The roof of a substation projects 100 mm beyond the end wall. A fascia closes this overhang from the seam between two modules to the left eave, as seen from outside.

Measure u from the seam's centre down the 3° slope, and depth square to the roof from its underside.

- The roof sheet's eave fold has its inner face at u = 2501 mm. Its return lip, from u = 2465, has its upper face at depth 118.
- The fascia of the other module starts 8 mm beyond the seam's centre. The joint must look plumb.
- Wall panels end up to 104 mm below the roof, and their tops must be covered.
- The station's front wall takes 4.8 mm tapping screws at depth 134, at u = 290 to 1940 in steps of 330; its rear wall takes none.
- From u = 2340 a corner trim stands 20 mm proud of the wall; its top is at depth 121 to 128.
- IP23, -45 to 40 °C, 120 a year.

The part has to be front, soffit and wall flange at once, so I fold all three from one 2 mm DC01 sheet. It is laser-cut and folded, gets two plates of the same sheet welded in, and is painted; straight folds need no tool of their own.

A 30 mm lip lies under the roof sheet, where it is welded. The front drops 118 mm, so that the soffit's end rests on the eave's return lip. The soffit runs back to the wall, below the tops of the wall panels. A flange then turns down to depth 143, with six 5.5 mm holes that pass the 4.8 mm screws at the front and take plug welds at the rear.

The part lies at 3°, so a square end would lean at the seam. That end is cut 3° off square and stands plumb. The joint to the other fascia is 8 + 8 = 16 mm wide, 3.5 mm more than IP23 allows; through an open end it would lead into the hollow over the wall panels' tops. So a 2 mm plate, 96 mm from front to back and 114 mm high, is welded into this end ahead of painting, flush with it and as plumb. It stops 2 mm short of the wall, so that it can't hold the flange off, and 2 mm below the roof. Three of its corners are clipped by 6 mm to clear the bends. The gaps this leaves are well under 12.5 mm. The other end stops 2 mm short of the eave fold, but past the wall's corner, 2440 mm from the seam's centre, it is open behind. Under the eave, the gap between the side wall and the return lip is 2465 cos 3° - 120 sin 3° - 2440 = 15 mm, also over 12.5 mm, and would lead through this end into the same hollow. So a second plate of the same size is welded in at u = 2400, from where the wall's top is less than 8 mm below the roof. The other fascia has the same two ways in, so I ask its designer for the same two plates.

The flange would strike the corner trim, so it is cut away from u = 2330. The 6 mm gap left there at the wall is below the 12.5 mm that IP23 allows.

The model, in build123d:

```python
"""Left fascia."""

from math import radians, sin, tan
from build123d import *

SHEET = 2
PANEL_R = 4
PANEL_BEND = PANEL_R + SHEET
SEAM = 8  # half the gap between the modules
WALL_X = 2440
SLOPE = 3
ROOF_RUN = 2503
OVERHANG = 100
FASCIA_H = 118
FASCIA_SCREWS, FASCIA_SCREW_DROP = [290 + 330 * k for k in range(6)], 134
TRIM_W = 130
TRIM_PROUD = 20
EAVE_PLATE_RUN = 2400  # from here the wall's top is less than 8 below the roof
ADD = Mode.ADD
CUT = Mode.SUBTRACT
RIGHT = (1, 0, 0)
BACK = (0, 1, 0)
UP = (0, 0, 1)
WAYS = {"x": RIGHT, "y": BACK, "z": UP}
FAR = 6000


def across(axis, at):
    """The sketch plane square to an axis. Its coordinates are y, z or x, z or x, y."""
    return {"x": Plane.YZ.offset(at), "y": Plane.XZ.offset(-at), "z": Plane.XY.offset(at)}[axis]


def outline(points, plane):
    """A closed sketch through points (u, v), or (u, v, radius) for a round corner."""
    corners = []
    for before, here, after in zip([points[-1], *points], points, [*points[1:], points[0]]):
        p = Vector(here[:2])
        if len(here) == 2 or not here[2]:
            corners.append([p])
            continue
        a, b = (Vector(before[:2]) - p).normalized(), (Vector(after[:2]) - p).normalized()
        half = radians(a.get_angle(b)) / 2
        corners.append([p + a * (here[2] / tan(half)), p + (a + b).normalized() * (here[2] / sin(half) - here[2]), p + b * (here[2] / tan(half))])
    with BuildSketch(plane) as sketch:
        with BuildLine():
            for corner, following in zip(corners, [*corners[1:], corners[0]]):
                if len(corner) == 3:
                    ThreePointArc(*corner)
                if (following[0] - corner[-1]).length > 1e-6:
                    Line(corner[-1], following[0])
        make_face()
    return sketch.sketch


def span(u0, u1, v0, v1, r=0):
    return [(u0, v0, r), (u1, v0, r), (u1, v1, r), (u0, v1, r)]


def band(line, t, r):
    """The outline of a strip t thick about its middle line. Corners have the inside radius r, or their own third number."""
    points, sides = [Vector(p[:2]) for p in line], {1: [], -1: []}
    ways = [(b - a).normalized() for a, b in zip(points, points[1:])]
    for given, p, a, b in zip(line, points, [ways[0], *ways], [*ways, ways[-1]]):
        shift, turn = Vector(-a.Y - b.Y, a.X + b.X) * (t / 2 / (1 + a.dot(b))), a.cross(b).Z
        inside = given[2] if len(given) > 2 else r
        for side, found in sides.items():
            q = p + shift * side
            found.append((q.X, q.Y, 0 if abs(turn) < 1e-9 else inside if turn * side > 0 else inside + t))
    return sides[-1] + sides[1][::-1]


def prism(axis, points, start, end, mode=ADD):
    """Extrudes an outline along an axis."""
    extrude(outline(points, across(axis, min(start, end))), amount=abs(end - start), dir=WAYS[axis], mode=mode)


def block(x0, x1, y0, y1, z0, z1, mode=ADD):
    prism("z", span(x0, x1, y0, y1), z0, z1, mode)


def folded(axis, line, t, start, end, r=None):
    """Sheet bent to a middle line. The inside radius is one thickness unless it is given."""
    prism(axis, band(line, t, r or t), start, end)


def window(axis, points):
    prism(axis, points, -FAR, FAR, CUT)


def rounds(axis, centres, d, start, end, mode=ADD):
    with BuildSketch(across(axis, min(start, end))) as sketch:
        with Locations(*centres):
            Circle(d / 2)
    extrude(sketch.sketch, amount=abs(end - start), dir=WAYS[axis], mode=mode)


def holes(axis, centres, d, start=-FAR, end=FAR):
    rounds(axis, centres, d, start, end, CUT)


def fascia_plate(start, end):
    """Closes the hollow behind the front, just short of wall and roof. Its clipped corners clear the bends."""
    front, rear, foot, top, clip = SHEET - OVERHANG, -SHEET, SHEET - FASCIA_H, -SHEET, PANEL_BEND
    prism("x", [(front, foot + clip), (front + clip, foot), (rear - clip, foot), (rear, foot + clip), (rear, top), (front + clip, top), (front, top - clip)], start, end)


def make_right_fascia():
    h, lean = SHEET / 2, 200 * tan(radians(SLOPE))
    with BuildPart() as part:
        fascia_plate(SEAM, SEAM + lean)
        window("y", [(SEAM + SHEET, 0), (SEAM + SHEET + lean, 0), (SEAM + SHEET + lean, -200)])  # leaves one sheet's thickness behind the plumb end
        folded("x", [(30 - OVERHANG, -h), (h - OVERHANG, -h), (h - OVERHANG, h - FASCIA_H), (-h, h - FASCIA_H), (-h, -FASCIA_SCREW_DROP - 9)], SHEET, SEAM, ROOF_RUN - 2 * SHEET, PANEL_R)
        window("y", [(0, 0), (SEAM, 0), (SEAM + lean, -200), (0, -200)])  # plumb at the seam
        block(WALL_X - TRIM_W + TRIM_PROUD, ROOF_RUN, -PANEL_BEND, 0, -200, 0, CUT)  # clears the corner trim
        fascia_plate(EAVE_PLATE_RUN, EAVE_PLATE_RUN + SHEET)
        holes("y", [(run, -FASCIA_SCREW_DROP) for run in FASCIA_SCREWS], 5.5)
    return part.part


piece = make_right_fascia()

with BuildPart() as part:
    add(piece)
    mirror(about=Plane.YZ, mode=Mode.REPLACE)

result = part.part
```
